- Locks a drawn-out server slide in both directions, by stopping a spring-loaded hook that travels with the server.
- Sits on the back of a fixed steel rail. Datum: the rail's front face, its centre line and the chassis wall. The rail's web lies 6 to 7.2 mm from the wall and may be pierced.
- Fixing holes in the web: 4.1 mm, on the centre line, 23 and 39 mm behind the front face. A 3.5 mm hole at 59 mm must stay open.
- The hook is 1.2 mm thick, 3.1 to 4.3 mm from the wall. Its tip rests 11.3 mm to one side of the centre line and must be pushed in to 8.6 mm or less to pass. Locked, it sits about 27 mm behind the front face and is some 4.3 mm long.
- A plastic lever under the hook reaches 2.2 mm from the wall and must not be touched.
- Load: 250 N along the rail, either way.
- Another bracket starts 80 mm behind the front face.
- 200,000 a year.

The hook must ride over the stop from either side and then be held both ways, so there are two stops with a gap between them. Each is a lug bent down from the plate's edge, 9.5 mm long and slanted 20 degrees to the rail. Its far end lies outside the hook's tip, and its near end pushes the tip in until it drops into the gap, about 6 mm wide.

The hook then bears on the lug's end, so the lug is loaded mostly along its length. At 250 N and a 3.5 mm lever that is 875 / 18 = 49 MPa. The slant adds 86 N across the lug. This acts at the lug's end, so only about 3.5 mm of the root takes it: 300 / 0.84 = 357 MPa. Together that is 406 MPa, above the 355 MPa yield of S355 strip, 1.2 mm thick, so the root's surface yields at that end and the lug may take a slight set at the first full load. It doesn't fold: yielding right through, those 3.5 mm carry 355 x 1.26 = 447 N mm, against 300.

The lugs end 3.1 mm from the wall, level with the hook's lower face and 0.9 mm above the plastic. The plate is 20 mm wide and ends 66 mm behind the front face, clear of the bracket. A progressive die makes it. It is then tumbled and zinc plated.

The part in CadQuery (millimetres):

```python
"""Stop plate."""

import math

import cadquery as cq

T, BEND_R = 1.2, 1  # strip thickness and inside bend radius
SMALL_D = 3.5
BACK = 7.2
PLATE_X0, PLATE_W, PLATE_R = -66, 20, 1
PLATE_HOLE_XS, PLATE_RIVET_XS = (-72, -59), (-39, -23)
LUGS, LUG_Z = [(-34.5, -10.2, 20, 9.5), (-19, -9.9, -20, 9.5)], 3.1  # middle of the inner face, slant and length of each
RIVET_D, RIVET_PLAY = 4, 0.1
RIVET_HOLE = RIVET_D + RIVET_PLAY


def lug_line(lug, inward):
    """The ends of a line along a lug, so far inward of its inner face."""
    x, y, slant, length = lug
    c, s = math.cos(math.radians(slant)), math.sin(math.radians(slant))
    return [(x + u * c - inward * s, y + u * s + inward * c) for u in (-length / 2, length / 2)]


def bent_lug(lug):
    """A lug with its bend, up to the edge of the flat plate."""
    x, y, slant, length = lug
    c, s = math.cos(math.radians(slant)), math.sin(math.radians(slant))
    outer_r = BEND_R + T
    bend_z = BACK - BEND_R
    k = math.sqrt(0.5)
    return (
        cq.Workplane(cq.Plane(origin=(x, y, 0), xDir=(-s, c, 0), normal=(c, s, 0)))
        .moveTo(0, LUG_Z)
        .lineTo(0, bend_z)
        .threePointArc((BEND_R - BEND_R * k, bend_z + BEND_R * k), (BEND_R, BACK))
        .lineTo(BEND_R, BACK + T)
        .threePointArc((BEND_R - outer_r * k, bend_z + outer_r * k), (-T, bend_z))
        .lineTo(-T, LUG_Z)
        .close()
        .extrude(length / 2, both=True)
    )


edge = PLATE_W / 2
roots = [p for lug in LUGS for p in lug_line(lug, BEND_R)]
plate = (
    cq.Workplane("XY")
    .workplane(offset=BACK)
    .polyline([(PLATE_X0, -edge), (roots[0][0], -edge), *roots, (roots[-1][0], edge), (PLATE_X0, edge)])
    .close()
    .extrude(T)
    .edges("|Z and (<X or >Y)")
    .fillet(PLATE_R)
)
for lug in LUGS:
    plate = plate.union(bent_lug(lug))

plate = (
    plate.faces(">Z")
    .workplane(origin=(0, 0, 0))
    .pushPoints([(PLATE_HOLE_XS[1], 0)])
    .hole(SMALL_D)
    .faces(">Z")
    .workplane(origin=(0, 0, 0))
    .pushPoints([(x, 0) for x in PLATE_RIVET_XS])
    .hole(RIVET_HOLE)
)

result = plate
```
